- Two jobs on a robot arm's boom: anchor the end of a cable conduit, and hold a camera that looks toward the gripper.
- Datum: the boom's centreline, on the rear face of its upright 1.9 mm aluminium back sheet. Distances run along toward the gripper from the gland's seat, up, and forward through the sheet.
- The sheet reaches 80 mm up, and the boom's cover, in front of it, about 85 mm. The part is welded to the sheet's rear face.
- Conduit gland: M25, 37 mm across its nut, axis parallel to the boom. Centre 112 mm up and 33.2 mm forward.
- Camera: 22 mm across, 76 mm long, 70 g, on two M3 screws 26 mm apart. Centre 150 mm along and 168 mm up.
- Pull of the conduit: 50 N along the boom.
- Outdoors; 100 a year.

The gland needs a face across the boom and the camera one along it. One sheet with a single bend gives both. I cut it by laser from 4.76 mm 5052-H32, which bends and welds well.

The lower pad lies on the back sheet up to 80 mm, where the sheet ends. The flange is turned forward over the boom. Below 92 mm it is cut away, bend included, so it clears the cover by about 7 mm.

The flange is 40 mm high. Its 25.2 mm gland hole has 7.4 mm of metal above, below and at the free edge, and the nut fits on it. The conduit's 50 N bends it at about 35 mm: 1.75 N m over 151 mm³ is 12 MPa.

From the pad a slanting arm rises to a ledge 22 mm high with two 3.4 mm holes. The camera weighs so little that the arm can be slim.

The model, in FreeCAD:

```python
"""Camera post. x runs toward the gripper from the gland's seat, y up and z forward.
z = 0 is the post's own rear face, 4.76 mm behind the rear face of the back sheet."""

import math

import FreeCAD as App
import Part
from FreeCAD import Vector

SIDES = (-1, 1)  # away from the gripper, toward it
THICK_SHEET = 4.76
CLEAR = {3: 3.4, 4: 4.5, 5: 5.5, 6: 6.6, 8: 9, 10: 11}  # clearance holes
GLAND_HOLE = 25.2
POST_GLAND = (112, 38)
POST_CAMERA = (150, 168)
POST_LINE, POST_BEND_R = [(0, 58), (0, 0), (175, 0)], 7


def rounded_outline(points, radii):
    """A flat face with an arc of the given radius at each corner, 0 for a sharp one."""
    corners = []
    for i, (point, radius) in enumerate(zip(points, radii)):
        if not radius:
            corners.append((point, None, point))
            continue
        a = (points[i - 1] - point).normalize()
        b = (points[(i + 1) % len(points)] - point).normalize()
        half = a.getAngle(b) / 2
        setback = radius / math.tan(half)
        middle = point + (a + b).normalize() * (radius / math.sin(half) - radius)
        corners.append((point + a * setback, middle, point + b * setback))

    edges = []
    for i, (start, middle, end) in enumerate(corners):
        if middle is not None:
            edges.append(Part.Arc(start, middle, end).toShape())
        edges.append(Part.LineSegment(end, corners[(i + 1) % len(corners)][0]).toShape())
    return Part.Face(Part.Wire(edges))


# A strip on the left of the line in XZ, with an inside radius at the bend
t = THICK_SHEET
section = POST_LINE + [(175, t), (t, t), (t, 58)]
strip = rounded_outline(
    [Vector(px, -1, pz) for px, pz in section],
    [0, POST_BEND_R + t, 0, 0, POST_BEND_R, 0],
).extrude(Vector(0, 200, 0))

x, y = POST_CAMERA
blank = [(-1, 0), (75, 0), (75, 80), (x - 10, y - 12), (x + 25, y - 12), (x + 25, y + 10), (x - 35, y + 10), (50, 105), (26, 105), (26, 132), (-1, 132)]
front = rounded_outline(
    [Vector(px, py, -1) for px, py in blank],
    [0, 5, 10, 10, 5, 5, 20, 10, 5, 3, 0],
).extrude(Vector(0, 0, 60))
post = strip.common(front)

# the flange stands only above the boom
post = post.cut(Part.makeBox(16, 2 * POST_GLAND[0] - 132 + 1, 61, Vector(-2, -1, -1)))

holes = [Part.makeCylinder(GLAND_HOLE / 2, THICK_SHEET + 2, Vector(-1, *POST_GLAND), Vector(1, 0, 0))]
holes += [Part.makeCylinder(CLEAR[3] / 2, THICK_SHEET + 2, Vector(x + s * 13, y, -1)) for s in SIDES]
post = post.cut(holes)

result = post.removeSplitter()
Part.show(result)
```
